- Needed: a deck inside a module's pressure housing that also keeps the housing round under sea pressure.
- Housing: aluminium, 160 mm outside, 150 mm bore; the bays beside this deck are up to 272 mm long. No buckling at 20.2 MPa.
- Datum: module axis; places in mm.
- Posts with M5 studs at 62 mm radius, on both axes.
- An accumulator 76 mm across passes at (−23, −23), and a 6 mm oil tube at (−12, 27.5).
- A battery's 12 mm peg stands in the deck at (44.5, −33.2) and must lean about 10° while the battery is fitted.
- Leads with plugs pass a grommet for a 22 mm hole in a 4 mm wall at (40.3, 40.3).
- A 2 mm board plate has tabs 12 mm wide at (29.0, −5.0) and (7.8, 16.3), lying along the 135° direction.
- 48 per year.

The accumulator decides the shape. Its 76.5 mm hole reaches 70.8 mm from the axis, so a flat 4 mm deck would keep a strip of only about 4 × 4 mm there to hold the housing. A rim of T section solves it: 4 mm thick and 14 mm high, standing 5 mm above and below the web. At the narrowest place that leaves about 55 mm² instead of 17.

The frame is turned from 7075-T6 bar, because rim and web must be one piece and the outside must be true. It measures 149.9 mm, 0.05 mm clear all round, so it supports the housing early. Chamfered edges lead it into the long bore.

The web is drilled and slotted on the mill, and every opening stays inside the rim. The peg's hole is 13 mm, which lets a 12 mm peg lean in a 4 mm web. The tab slots are 13.4 × 2.25 mm.

CAD program (CadQuery, mm):

```python
"""Lower frame."""

import math
import cadquery as cq

HOUSING_BORE = 150
FIT = 0.1                                                               # the frame's play in the housing's bore
ACCUMULATOR = (-23, -23)
RETURN = (-12, 27.5)
ACC_D = 76
FRAME_D, FRAME_T, FRAME_PILLAR_R, FRAME_WAY = HOUSING_BORE - FIT, 4, 62, (57, 0)
FRAME_RIM_BORE, FRAME_LIP = 142, 5                                      # the rim stands out on both sides of the web
MODULE_PACK = (8, -55)
PACK_HOLE = 13                                                          # the peg can lean 11 degrees in it
PLATE_T = 2
TAB_W = 12
TAB_SLOT = (TAB_W + 1.4, PLATE_T + 0.25, 1)                             # length, width and corner of a tab's slot
MODULE_PLATE_U = 16
MODULE_TABS = (-24, 6)
DIAGONAL = 45
FRAME_WAY_D = 22


def polar(r, az):
    return r * math.cos(math.radians(az)), r * math.sin(math.radians(az))


def spaced(count, start=0):
    return [start + 360 * k / count for k in range(count)]


def diagonal(u, v):
    """A place in a module, along and across the 45 degree line from the accumulator through the axis."""
    return tuple(a + b for a, b in zip(polar(u, DIAGONAL), polar(v, DIAGONAL + 90)))


FRAME_PILLARS = [polar(FRAME_PILLAR_R, az) for az in spaced(4)]
FRAME_SLOTS = [(MODULE_PLATE_U + PLATE_T / 2, v) for v in MODULE_TABS]  # along and across the diagonal

ACC_WAY_D = ACC_D + 0.5
LOWER_FRAME_HOLES = [(5.5, FRAME_PILLARS), (FRAME_WAY_D, [diagonal(*FRAME_WAY)]), (ACC_WAY_D, [ACCUMULATOR]), (8, [RETURN]), (PACK_HOLE, [diagonal(*MODULE_PACK)])]


def make_frame(holes=(), slots=()):
    """A ring of T section that holds the housing round, and whose web is a deck of the chassis."""
    low, high = -FRAME_LIP, FRAME_T + FRAME_LIP
    section = [(0, 0), (FRAME_RIM_BORE, 0), (FRAME_RIM_BORE, low), (FRAME_D - 1.5, low), (FRAME_D, low + 1.5), (FRAME_D, high - 1.5), (FRAME_D - 1.5, high),
               (FRAME_RIM_BORE, high), (FRAME_RIM_BORE, FRAME_T), (0, FRAME_T)]
    frame = cq.Workplane("XZ").polyline([(d / 2, z) for d, z in section]).close().revolve(360, (0, 0, 0), (0, 1, 0))
    for d, places in holes:
        frame = frame.cut(cq.Workplane("XY").pushPoints(places).circle(d / 2).extrude(FRAME_T))
    if slots:
        length, width, corner = TAB_SLOT
        plane = cq.Plane(origin=(0, 0, 0), xDir=(*polar(1, DIAGONAL), 0), normal=(0, 0, 1))
        for place in slots:
            frame = frame.cut(cq.Workplane(plane).center(*place).rect(width, length).extrude(FRAME_T).edges("|Z").fillet(corner))
    return frame


result = make_frame(LOWER_FRAME_HOLES, FRAME_SLOTS)
```
